The open reservoir of a glass barometer tube is closed by a cork with a glass vent through it. A cover is wanted that hides the cork, sets how deep it goes, and gives the fingers a hold.

Datum: the reservoir's rim, on its axis.

- Reservoir: 22 mm outside, 18.4 bore.
- Cork: 8 long, tapering from 19.5 at the rim to 18, bored 5.8. It must come out together with the cover.
- Vent: a 6 mm stem passes down the axis. Its domed foot, 20 mm across, lies on top of the cover. The owner holds the cover while he draws the vent.
- A scale sheet lies 13 mm behind the axis and a pane 14 mm in front.
- The glass is hand-blown, so its diameter varies slightly.
- Visible, among polished brass; 300 a year.

Hand-blown glass wants a cover that locates on the rim and nowhere else. I turn a plain cup from free-cutting brass C360 and polish it.

Its top is 1 mm thick. The underside rests on the glass rim and so sets the cork's depth; the cork is glued to it, and the two come away as one.

The skirt reaches 12 mm down, past the 8 mm cork, and gives the fingers a hold. Its bore is 22.4 mm, 0.2 clear of the glass all round. With a wall of 0.8, about the least I want to turn, the outside is 24 mm. That leaves 1 mm to the sheet and 2 to the pane, so a thicker wall would soon use up the room.

The hole for the vent is 7 mm, half a millimetre clear of the stem, so that the cork grips the stem and the brass does not touch it. The vent's foot covers the hole. Outer edges are chamfered 0.3.

CAD program (FreeCAD, mm):

```python
"""Cap. The underside of its top lies at z = 0."""

import FreeCAD as App
import Part
from FreeCAD import Vector

CAP_D, CAP_BORE, CAP_H, CAP_T, CAP_HOLE, CAP_EDGE = 24, 22.4, 13, 1, 7, 0.3

bore = Part.makeCylinder(CAP_BORE / 2, CAP_H, Vector(0, 0, -CAP_H))
hole = Part.makeCylinder(CAP_HOLE / 2, 3 * CAP_T, Vector(0, 0, -CAP_T))

cap = Part.makeCylinder(CAP_D / 2, CAP_H, Vector(0, 0, CAP_T - CAP_H))
rims = [e for e in cap.Edges if isinstance(e.Curve, Part.Circle)]
cap = cap.makeChamfer(CAP_EDGE, rims)
cap = cap.cut(bore).cut(hole)

result = cap
Part.show(result)
```
